- Forms the biting end of a small crusher's fixed jaw, and is the stop on which the moving jaw shuts.
- Datum: the middle of its lower edge, on the back face; distances run up the plate.
- Two side walls, 2 mm thick with inner faces 29 mm apart, carry saw teeth from 3 to 17 mm up. These must stand out in front by about 1.4 mm; their rounded crests are 3.4 mm from the back face.
- A centre rib, 2.5 mm thick, comes through from 11.5 mm upward.
- The jaw is 38 mm wide over its wear strips.
- When shut, a tooth of the moving jaw passes through the plane of the plate, up to 9.5 mm wide and 7 mm high.
- Other teeth land 8.4 mm up, 7 to 11 mm off the middle, with 140 N in all.
- 300 a year, outdoors.

The saw crests decide the thickness: 3.4 mm less the 1.4 mm that must show leaves 2 mm. To check it, I let one side take the whole 140 N, 5.5 mm in from the side wall. Over a strip 8 mm wide that bends the plate to about 145 MPa, which stainless steel 304 accepts.

The passing tooth needs a gap, so the lower edge is forked. The notch is 20 mm wide at the mouth and narrows to 10.4 mm at its floor, 8.2 mm up. That clears the tooth by 1 mm or more and leaves two prongs for the bite.

Two slots of 14.2 × 2.2 mm let the saw teeth through. A third, 2.7 mm wide and open at the top, takes the rib. The three slots place the plate for brazing and support it along its length. The plate is 20 mm high and widens from 37 mm at the tip to 38 mm, covering nearly all of the strips' edges. All of it is one flat laser cut.

The part in FreeCAD (millimetres):

```python
"""Tip plate."""

import FreeCAD as App
import Part
from FreeCAD import Vector


def both_sides(half):
    """An outline from its half on the +v side."""
    return [*half, *[(p[0], -p[1], *p[2:]) for p in reversed(half)]]


SLOT_PLAY = 0.2                  # of a tab in its slot
SKIN_T = 1
SIDE_T, SIDE_IN = 2, 14.5
SIDE_OUT = SIDE_IN + SIDE_T
STRIP_T = 1.5
JAW_HALF = SIDE_OUT + SKIN_T + STRIP_T
TIP_T, TIP_HIGH = 2, 20
FORK = [(0, JAW_HALF - 0.5, 1.2), (0, 10, 2), (8.2, 5.2, 3)]
SAW_FROM = 3
SAW_PITCH = 3.5
SAW_COUNT = 4
RIB_T, RIB_TOOTH_FROM = 2.5, 11.5

outline = [Vector(p[0], p[1], 0) for p in both_sides([*reversed(FORK), (TIP_HIGH, JAW_HALF)])]
plate = Part.Face(Part.makePolygon(outline + outline[:1])).extrude(Vector(0, 0, TIP_T))

# round the upright edges of the fork, on both sides
for x, y, radius in FORK:
    corners = [e for e in plate.Edges
               if abs(e.CenterOfMass.x - x) < 1e-3 and abs(abs(e.CenterOfMass.y) - y) < 1e-3]
    plate = plate.makeFillet(radius, corners)

# slots for the sides
slot_long, slot_wide = SAW_PITCH * SAW_COUNT + SLOT_PLAY, SIDE_T + SLOT_PLAY
slots = [
    Part.makeBox(slot_long, slot_wide, TIP_T,
                 Vector(SAW_FROM - SLOT_PLAY / 2, side * (SIDE_IN + SIDE_OUT) / 2 - slot_wide / 2, 0))
    for side in (-1, 1)
]

# open slot for the rib
rib_wide = RIB_T + SLOT_PLAY
slots.append(Part.makeBox(2 * (TIP_HIGH - RIB_TOOTH_FROM) + 2 * SLOT_PLAY, rib_wide, TIP_T,
                          Vector(RIB_TOOTH_FROM - SLOT_PLAY, -rib_wide / 2, 0)))

for slot in slots:
    plate = plate.cut(slot)

result = plate
Part.show(result)
```
